The forearm of a door closer is anchored to the door frame by this bracket. It is held by two 4.2 mm pan-head screws driven straight into the frame's face.

The forearm ends in a steel eye, 9.6 mm wide and 14.3 mm outside. The eye turns on a 10 mm long nylon sleeve over a 5 mm rivet, which runs parallel to the frame's face with its axis 10.5 mm from it. The bracket supports the rivet at both ends. The force is up to 820 N, mostly square to the frame.

Some frames need the pivot about 11 mm farther from the hinge to keep the closing force right. The fitter should get that without extra parts or new screw holes. Yearly need: 100,000.

Supporting the rivet at both ends makes this a channel, 10 mm wide inside to suit the sleeve. Folded from 1.5 mm DC01 sheet, each side takes 410 N on a 5.2 mm hole, or 53 MPa.

The extra 11 mm comes from putting the pivot off centre. One screw hole is 27 mm from it and the other 16 mm, so turning the bracket round on the same two holes moves the pivot by the difference. The nearer screw takes the larger share of a pull, 820 x 27/43 = 515 N.

The sides rise to 17 mm round the pivot and slope down to about 4 and 6.5 mm at the ends. The 4.5 mm screw holes are in the floor, where a driver reaches them through the channel's open side. The eye clears the floor of the channel by 1.9 mm.

A progressive die pierces, folds and cuts off the bracket; it is then tumbled and painted.

CAD program (CadQuery, mm):

```python
"""Shoe."""

import cadquery as cq

SHOE_ENDS, SHOE_END_H, SHOE_APEX, SHOE_APEX_R = (-34, 23), (4, 6.5), 18, 10
SHOE_T, SHOE_GAP, SHOE_R, SHOE_PIN_Z, SHOE_PIN_D = 1.5, 10, 0.8, 10.5, 5
SHOE_HOLES, SHOE_HOLE_D = (-27, 16), 4.5  # for 4.2 pan-head screws
UP = (True, True, False)


def channel(width, radius):
    """A long block on z = 0 with its two lower edges rounded."""
    block = cq.Workplane("XY").box(-2 * SHOE_ENDS[0], width, SHOE_APEX, centered=UP)
    return block.edges("|X").edges("<Z").fillet(radius)


wide = SHOE_GAP + 2 * SHOE_T

outline = (
    cq.Workplane("XZ")
    .polyline([
        (SHOE_ENDS[0], 0),
        (SHOE_ENDS[1], 0),
        (SHOE_ENDS[1], SHOE_END_H[1]),
        (0, SHOE_APEX),
        (SHOE_ENDS[0], SHOE_END_H[0]),
    ])
    .close()
    .extrude(wide, both=True)
    .edges("|Y").edges(">Z").fillet(SHOE_APEX_R)
    .faces(">X").edges(">Z").fillet(1)
    .faces("<X").edges(">Z").fillet(1)
)
pin = (
    cq.Workplane("XZ")
    .center(0, SHOE_PIN_Z)
    .circle(SHOE_PIN_D / 2 + 0.1)
    .extrude(wide, both=True)
)
screws = (
    cq.Workplane("XY")
    .pushPoints([(x, 0) for x in SHOE_HOLES])
    .circle(SHOE_HOLE_D / 2)
    .extrude(SHOE_T)
)

shoe = (
    channel(wide, SHOE_R + SHOE_T)
    .cut(channel(SHOE_GAP, SHOE_R).translate((0, 0, SHOE_T)))
    .intersect(outline)
    .cut(pin)
    .cut(screws)
)

result = shoe
```
